A trim ring closes the slot between the deck of an outdoor robot and the panel around it.

- Coordinates in mm: x forward, y left, z up. Left half given, right mirrored; smooth curves.
- Deck's upper edge: (43,0,230) (42,30,230) (37,55,230) (27,71,230) (11,82,229) (-13,88,227) (-45,91,225) (-80,92,223) (-111,93,222) (-131,93,221) (-152,93,220) (-176,93,218) (-217,92,214) (-253,85,210) (-272,68,208) (-281,36,207) (-283,0,207). The edge is 2.5 deep, stands 0.1 further out at its foot, and is screwed down.
- Panel's edge: (57.5,0,233.9) (55.5,33.5,233.9) (49.2,61.3,233.9) (37.5,80.5,233.9) (17.3,93.2,231.9) (-11.5,99.5,229.9) (-44.8,102.5,227.9) (-80,103.5,224.9) (-111,103.5,223.9) (-131,103.5,222.9) (-152,103.5,221.9) (-177,103.5,219.9) (-219.3,102.5,215.9) (-260.4,96.2,211.9) (-284.9,75.9,208.9) (-295.4,38.6,206.9) (-298.5,0,205.9). Inside it: a 4 wide shelf, then a well 6 below the deck's edge.
- A gate stub, 4 wide, stands out of the deck's edge at the tail.
- Sun and rain; 30,000 a year.

The deck is screwed down anyway, so it can hold the ring without any fastener of its own. A lip 1.6 mm thick reaches 2.5 mm in under the deck's edge, and the outer foot rests on the panel's shelf. Both have 0.1 mm of play.

ASA stands the sun, and injection moulding gives a polished, closed ring in one piece. The visible crest stands 7 mm above the deck's edge at the nose and 2 mm at the tail. From there the flank falls 3 mm over 3.5 mm to the panel. It ends in an upright land 0.8 mm high, because a knife edge would fill badly and chip. The gap to the deck is 0.2 mm at the foot of its edge and 0.5 mm at the top.

At the tail a notch clears the gate stub. Its draft narrows it upward: at its roof it is 8.5 mm wide and reaches 1.5 mm behind the deck's edge. It stops 0.8 mm below that edge, so it stays out of sight.

CAD program (CadQuery, mm):

```python
"""Deck ring."""

import math
from itertools import accumulate
import cadquery as cq

SEAM = 0.3
SHELL_TOP = [(117, 0, 187), (117, 46, 188), (111, 81, 192), (96, 100, 200), (74, 111, 210), (41, 117, 221), (0, 120, 225), (-48, 122, 222), (-88, 126, 213),
             (-115, 129, 202), (-140, 134, 191), (-172, 138, 181), (-230, 136, 176), (-283, 126, 174), (-316, 105, 173), (-331, 59, 171), (-335, 0, 170)]
DECK_EDGE = [(43, 0, 230), (42, 30, 230), (37, 55, 230), (27, 71, 230), (11, 82, 229), (-13, 88, 227), (-45, 91, 225), (-80, 92, 223), (-111, 93, 222),
             (-131, 93, 221), (-152, 93, 220), (-176, 93, 218), (-217, 92, 214), (-253, 85, 210), (-272, 68, 208), (-281, 36, 207), (-283, 0, 207)]
GATE_NOTCH = (1.8, 9, 0.8)  # depth behind the deck's edge and width, both 6 below that edge, where the draft starts; and what is left above the notch
RING_CREST = [(54, 0, 237), (52, 33, 237), (46, 60, 237), (35, 78, 237), (16, 90, 235), (-12, 96, 233), (-45, 99, 231), (-80, 100, 228), (-111, 100, 227),
              (-131, 100, 226), (-152, 100, 225), (-177, 100, 223), (-219, 99, 219), (-259, 93, 215), (-282, 74, 212), (-292, 38, 210), (-295, 0, 209)]
RING_FLANK = (3.5, 3)  # outward and down from the crest to the surround
UP = cq.Vector(0, 0, 1)
KNOTS = [0, *accumulate(math.dist(a, b) for a, b in zip(SHELL_TOP, SHELL_TOP[1:]))]
SPLIT = 7  # the station where nose and tail meet


def line(stations):
    return [cq.Vector(*p) for p in stations]


def flipped(p):
    return cq.Vector(p.x, -p.y, p.z)


def along(points):
    """The direction of a character line at each of its stations."""
    padded = [flipped(points[1]), *points, flipped(points[-2])]
    return [(b - a).normalized() + (c - b).normalized() for a, b, c in zip(padded, padded[1:], padded[2:])]


def outward(points):
    return [cq.Vector(t.y, -t.x, 0).normalized() for t in along(points)]


def moved(points, out=0.0, up=0.0):
    """The line shifted outward and upward."""
    return [p + n * out + UP * up for p, n in zip(points, outward(points))]


def spline(points, knots, ends):
    return cq.Edge.makeSpline(points, tangents=ends, parameters=[k - knots[0] for k in knots], scale=False)


def slope_at(points, k):
    """The line's rate of change at station k, from its two neighbours."""
    a, b = KNOTS[k] - KNOTS[k - 1], KNOTS[k + 1] - KNOTS[k]
    return ((points[k] - points[k - 1]) * (b / a) + (points[k + 1] - points[k]) * (a / b)) * (1 / (a + b))


def tail(points, start):
    """The part of a line that runs round the back, from left to right."""
    knots = KNOTS[-len(points):]
    return spline(points + [flipped(p) for p in points[-2::-1]], knots + [2 * knots[-1] - k for k in knots[-2::-1]], [start, -flipped(start)])


def ring(points):
    """A closed smooth line through the stations and their mirror images: nose and tail."""
    front, knots, way = points[:SPLIT + 1], KNOTS[:SPLIT + 1], slope_at(points, SPLIT)
    nose = spline([flipped(p) for p in front[:0:-1]] + front, [-k for k in knots[:0:-1]] + knots, [-flipped(way), way])
    return [nose, tail(points[SPLIT:], way)]


def bands(*rings):
    """The straight faces between each ring and the next."""
    return [cq.Face.makeRuledSurface(a, b) for pair in zip(rings, rings[1:]) for a, b in zip(*pair)]


def sewn(faces):
    return cq.Solid.makeSolid(cq.Shell.makeShell(faces))


def ring_foot():
    return moved(line(RING_CREST), RING_FLANK[0], -RING_FLANK[1])


edge, foot = line(DECK_EDGE), ring_foot()
# A low upright land stands in place of a knife edge at the foot
section = (foot, moved(foot, -0.05, 0.8), line(RING_CREST), moved(edge, SEAM + 0.2), moved(edge, SEAM, -2.6), moved(edge, -2.5, -2.6), moved(edge, -2.7, -4.2),
           moved(edge, 1.5, -4.2), moved(foot, -4.4), foot)
deck_ring = cq.Workplane(obj=sewn(bands(*map(ring, section))))

# A notch under the tail clears the stub of the deck's gate
(x, _, z), (depth, width, cover) = DECK_EDGE[-1], GATE_NOTCH
notch = (
    cq.Workplane("XY", origin=(x + (6 - depth) / 2, 0, z - 6))
    .placeSketch(cq.Sketch().rect(6 + depth, width).vertices().fillet(1))
    .extrude(6 - cover, taper=3)
)

result = deck_ring.cut(notch)
```
